At the cable end of a plug, one nut closes a collet on cables of 18 to 33 mm and must then be locked against working loose. The datum is the front end of the handle's 55 x 2 male thread, which is 15.5 mm long. In front of it lies a plain neck 51.2 mm across and 11 mm long, past which the handle widens gently, to 51.5 mm across at 12.5 mm in front of the datum; behind it the handle's tail, 50.6 mm across and bevelled to 49.2 mm at its tip, ends at 26. The collet's heels are 52 mm across at 37.5 and have to be forced inward. As delivered the nut's front stands at 2.5, and it advances about 8.5 mm on the thickest cable and 19 mm on the thinnest. The cable pulls with 120 N. Gloves, wrench, mud; 30,000 a year.

An inner cone at 36 degrees to the axis closes the heels by 1 mm of radius for every 1.4 mm that it moves over them, and ends in a 34 mm cable hole. A slight lead taper in front of it receives the heels, so the nut can advance before the jaws bite.

PA6 is tough enough for a wrench, and an unscrewing core moulds the 31.5 mm long thread. The hexagon is 61.6 mm across flats, with grooves that thin its thick corners. Twelve fins and a groove in the nose replace a thick end, which would sink.

For locking, a 2.9 x 9.5 screw sits in a boss 4 mm from the front. It clears the handle's thread after about 8.5 mm of advance, just enough on the thickest cable. Its head seats 34.7 mm from the axis, so the point reaches 25.2 mm and bites 0.4 mm into the neck. On the thinnest cable it stands 12.5 mm in front of the datum, just past the neck, and bites about 0.55 mm into the wider handle there.

CAD program (FreeCAD, mm):

```python
"""Gland nut; z runs from its front end toward the cable, and z = 0 lies 2.5 behind the brief's datum as delivered."""

import FreeCAD as App
import Part
from FreeCAD import Vector
from math import radians, sin, sqrt, tan

DRAFT = 0.6
SLOPE = tan(radians(DRAFT))
THREAD_D = 55
ENTRY_R = 17
NUT_L, NUT_R, NUT_END_R, DOME_Z, NOSE_Z = 55, 30.4, 24.5, 42, 48.5
NUT_RIM_R, NUT_RIM_L, NUT_MOUTH_R, NUT_MOUTH_L = 34.3, 3, 30, 2.5
HEX_AF, HEX_L, GROOVE_R = 61.6, 21.5, 3.8
FIN_COUNT, FIN_W, FIN_R = 12, 2.6, 29.3
LOCK_Z = 4
LOCK_BOSS_R = 36.3
LOCK_BOSS_W = 8
LOCK_SINK_D, LOCK_SINK = 5.9, 1.6  # the head seats with the point 0.4 into the plain neck
SMALL_SCREW_L = 9.5
SMALL_PILOT_D = 2.3
NUT_THREAD_END, LEAD_L = 34, 6  # a lead taper brings the locking screw over the neck before the jaws bite
CONE_R, CONE_Z, CONE_ANGLE = 25.6, 41, 36
HEEL_R = 26
THREAD_R = THREAD_D / 2
ORIGIN, X_AXIS, Z_AXIS = Vector(0, 0, 0), Vector(1, 0, 0), Vector(0, 0, 1)


def cone_z(r):
    """Where the nut's inner cone has radius r."""
    return CONE_Z + (CONE_R - r) / tan(radians(CONE_ANGLE))


def section(*corners):
    """A face in the plane of the axis through corners (r, z) or (r, z, fillet radius), the first one sharp."""
    points = [Vector(c[0], 0, c[1]) for c in corners]
    edges = []
    last = points[0]
    for i in range(1, len(corners)):
        point = points[i]
        if len(corners[i]) == 3:
            radius = corners[i][2]
            back = (points[i - 1] - point).normalize()
            ahead = (points[(i + 1) % len(points)] - point).normalize()
            half_angle = back.getAngle(ahead) / 2
            start = point + back * (radius / tan(half_angle))
            middle = point + (back + ahead).normalize() * (radius / sin(half_angle) - radius)
            end = point + ahead * (radius / tan(half_angle))
            edges.append(Part.LineSegment(last, start).toShape())
            edges.append(Part.Arc(start, middle, end).toShape())
            last = end
        else:
            edges.append(Part.LineSegment(last, point).toShape())
            last = point
    edges.append(Part.LineSegment(last, points[0]).toShape())
    return Part.Face(Part.Wire(edges))


def hexagon(z):
    """Outline of the drafted hexagon with grooved, rounded corners at height z."""
    inset = (z - NUT_RIM_L) * SLOPE
    round_r = 0.7 - inset
    groove_dir = App.Rotation(Z_AXIS, 30).multVec(X_AXIS)
    groove = groove_dir * (HEX_AF / 2 + GROOVE_R) + Vector(0, 0, z)
    x = HEX_AF / 2 - 0.7
    y = groove.y - sqrt((GROOVE_R + 0.7) ** 2 - (x - groove.x) ** 2)
    centre = Vector(x, y, z)
    to_groove = (groove - centre).normalize()
    upper = [centre + X_AXIS * round_r,
             centre + (X_AXIS + to_groove).normalize() * round_r,
             centre + to_groove * round_r]
    lower = [Vector(p.x, -p.y, p.z) for p in reversed(upper)]
    groove_mid = groove - groove_dir * (GROOVE_R + inset)
    next_side = App.Rotation(Z_AXIS, 60).multVec(lower[0])
    edges = []
    for i in range(6):
        turn = App.Rotation(Z_AXIS, 60 * i)
        p = [turn.multVec(v) for v in lower + upper + [groove_mid, next_side]]
        edges += [Part.Arc(p[0], p[1], p[2]).toShape(),
                  Part.LineSegment(p[2], p[3]).toShape(),
                  Part.Arc(p[3], p[4], p[5]).toShape(),
                  Part.Arc(p[5], p[6], p[7]).toShape()]
    return Part.Wire(edges)


def boss_outline(foot, z):
    """Outline of the drafted locking screw boss at height z."""
    inset = z * SLOPE
    flare = (foot - half) / (LOCK_BOSS_R - NUT_MOUTH_R)
    outer, inner = LOCK_BOSS_R - inset, NUT_MOUTH_R + inset
    side = half - inset * sqrt(1 + flare ** 2)
    outer_y = side + (LOCK_BOSS_R - outer) * flare
    inner_y = side + (LOCK_BOSS_R - inner) * flare
    return Part.makePolygon([Vector(outer, -outer_y, z), Vector(outer, outer_y, z), Vector(inner, inner_y, z),
                             Vector(inner, -inner_y, z), Vector(outer, -outer_y, z)])


dome_r = NUT_R - DOME_Z * SLOPE
lead_r = CONE_R + (HEEL_R - CONE_R) * (CONE_Z - NUT_THREAD_END) / LEAD_L
body = section((0, 0), (NUT_RIM_R, 0, 0.5), (NUT_RIM_R, NUT_RIM_L), (NUT_R, NUT_RIM_L), (dome_r, DOME_Z + 1, 4),
               (NUT_END_R + 0.8, NOSE_Z, 4), (NUT_END_R, NUT_L, 0.8), (0, NUT_L)).revolve(ORIGIN, Z_AXIS, 360)

# Hexagon with grooved corners
parts = [Part.makeLoft([hexagon(NUT_RIM_L), hexagon(HEX_L)], True, True)]

# Fins round the dome
fin = section((NUT_END_R - 3, DOME_Z), (dome_r - 0.1, DOME_Z), (FIN_R, NUT_L - 0.5, 2), (NUT_END_R - 3, NUT_L))
fin = fin.translated(Vector(0, -FIN_W / 2, 0)).extrude(Vector(0, FIN_W, 0))
root = (FIN_W - 0.02) / 2
tip = root - (NUT_L - DOME_Z) * tan(radians(1))
wedge = Part.Face(Part.makePolygon([Vector(0, -root, DOME_Z), Vector(0, root, DOME_Z), Vector(0, tip, NUT_L),
                                    Vector(0, -tip, NUT_L), Vector(0, -root, DOME_Z)]))
fin = fin.common(wedge.extrude(Vector(2 * NUT_R, 0, 0)))
for i in range(FIN_COUNT):
    parts.append(fin.rotated(ORIGIN, Z_AXIS, i * 360 / FIN_COUNT))

# Boss for the locking screw
half = LOCK_BOSS_W / 2
for foot, length in ((half + 3, NUT_RIM_L), (half, 2 * LOCK_Z)):
    parts.append(Part.makeLoft([boss_outline(foot, 0), boss_outline(foot, length)], True, True))
nut = body.multiFuse(parts).removeSplitter()

# Mouth, thread, lead taper, cone and cable entry
mouth = section((0, 0), (NUT_MOUTH_R, 0), (NUT_MOUTH_R - 1, 1), (NUT_MOUTH_R - 1.3, 2), (THREAD_R, NUT_MOUTH_L),
                (THREAD_R, NUT_THREAD_END), (lead_r, NUT_THREAD_END), (CONE_R, CONE_Z), (ENTRY_R, cone_z(ENTRY_R)),
                (ENTRY_R, NUT_L - 1), (ENTRY_R + 1, NUT_L), (0, NUT_L))
nut = nut.cut(mouth.revolve(ORIGIN, Z_AXIS, 360))

# Groove that cores out the nose
nose_groove = section((ENTRY_R + 2.6, NUT_L), (ENTRY_R + 3.4, NUT_L - 3), (NUT_END_R - 2.5, NUT_L - 3),
                      (NUT_END_R - 2.3, NUT_L))
nut = nut.cut(nose_groove.revolve(ORIGIN, Z_AXIS, 360))

# Counterbored hole for the locking screw
screw = Vector(LOCK_BOSS_R, 0, LOCK_Z)
nut = nut.cut(Part.makeCylinder(SMALL_PILOT_D / 2, SMALL_SCREW_L, screw, Vector(-1, 0, 0)))
nut = nut.cut(Part.makeCylinder(LOCK_SINK_D / 2, LOCK_SINK, screw, Vector(-1, 0, 0)))

result = nut.removeSplitter()
Part.show(result)
```
